In a small walking robot, a servo hangs under a 1.5 mm shelf and swings the left leg sideways. This part holds the servo. Datum: shelf underside on the servo's centre line; x outboard, y forward, z down; mm.

- Servo case: 24 in x, 38 in y, z 3.5 to 56.5. Front and rear faces have M2 threads at x ±9, z 6.5 and 53.5.
- Output axis: along y at z 44.5. On the front, a 20 mm horn starts 2 mm off the case; its screw tips sweep an 8.5 mm radius, 1.5 mm off the case.
- Below the axis, a yoke swings 20 degrees each way. Stay within 18 mm of the axis there.
- M2 screws come down through the shelf at x ±10, y ±12.5, reaching up to 3 mm below it.
- A surrounding opening ends at x 19. Inboard of the servo's lower half, plugs need the room.
- Peak torque: 4 N m, both ways.
- Two a year, indoors.

The part must grip the servo's top and also steady its nose, 47 mm lower. I bend a channel from 1.5 mm 5052, 38.3 mm inside, so the case slides in. Two screws in each 10 mm ear would take 4 / (2 × 0.018) = 111 N each at peak torque. The front ear therefore runs on down to the outboard nose screw, which shares that load.

This stay is 8 mm wide. Its inner edge is at x 9.5, clear of the horn's screw tips at 8.5, and it passes behind the horn's rim with 0.35 mm to spare. Its lower corner stays within the yoke's 18 mm. The outer edge, at x 17.5, leaves 1.5 mm to the opening.

Once the servo is in, no spanner reaches the shelf screws, so the web has four holes for clinch nuts. The 2 mm between web and case holds their 1.5 mm bodies. The long ear is bent last.

The model, in CadQuery:

```python
"""Roll cap. The left one. Its ear on +y runs on past the horn, on the outer side, and stays the servo's nose."""

import cadquery as cq

SHEET = 1.5
BEND_R = 1.5
BEND_OUT = BEND_R + SHEET
M2 = 2.0
CLEAR = {M2: 2.2}
CHANNEL_PLAY = 0.3  # a bracket is bent this much wider than its servo
CLINCH_HOLE = 4.25
SERVO_L, SERVO_W, SERVO_H, SERVO_EDGE = 53, 24, 38, 3
SERVO_GAP = 2
WEB_TO_SCREW = SHEET + SERVO_GAP + SERVO_EDGE
ROLL_CAP_STAY = (9.5, 17.5)


def rounded(corners):
    """A polygon through (x, y) or (x, y, corner radius)."""
    points = [c[:2] for c in corners]
    sketch = cq.Sketch().polygon(points + points[:1])
    for x, y, radius in (c for c in corners if len(c) == 3):
        sketch = sketch.vertices(cq.selectors.NearestToPointSelector((x, y, 0))).fillet(radius).reset()
    return sketch


def channel(gap, half, height):
    """A U of sheet: the web on z = 0, and two ears of one outline that face each other across y."""
    inside = (
        cq.Workplane("XY", origin=(0, 0, SHEET))
        .box(2 * half, gap, height, centered=(True, True, False))
        .edges("|X and <Z")
        .fillet(BEND_R)
    )
    return (
        cq.Workplane("XY")
        .box(2 * half, gap + 2 * SHEET, height, centered=(True, True, False))
        .edges("|X and <Z")
        .fillet(BEND_OUT)
        .cut(inside)
        .edges("|Y and >Z")
        .fillet(3)
    )


CAP_SCREWS = [(y, WEB_TO_SCREW) for y in (SERVO_EDGE - SERVO_W / 2, SERVO_W / 2 - SERVO_EDGE)]
STAY_SCREW = (SERVO_W / 2 - SERVO_EDGE, WEB_TO_SCREW + SERVO_L - 2 * SERVO_EDGE)

(inner, outer), (x, z), lobe = ROLL_CAP_STAY, STAY_SCREW, 2.7
gap = SERVO_H + CHANNEL_PLAY
stay = [(0, 7), (outer, 7), (outer, 40, 10), (x + 4, z + lobe, 2.5), (x - lobe, z + lobe, 2.5), (x - lobe, z - 2, 1), (inner, z - 5, 2), (inner, 17, 5), (2.5, 10, 5), (0, 10)]

ear = cq.Workplane("XZ", origin=(0, gap / 2, 0)).placeSketch(rounded(stay)).extrude(-SHEET)
screws = cq.Workplane("XZ").pushPoints([*CAP_SCREWS, STAY_SCREW]).circle(CLEAR[M2] / 2).extrude(gap, both=True)
clinches = cq.Workplane("XY").rarray(20, 25, 2, 2).circle(CLINCH_HOLE / 2).extrude(SHEET)

result = channel(gap, outer, 10).union(ear).cut(screws).cut(clinches)
```
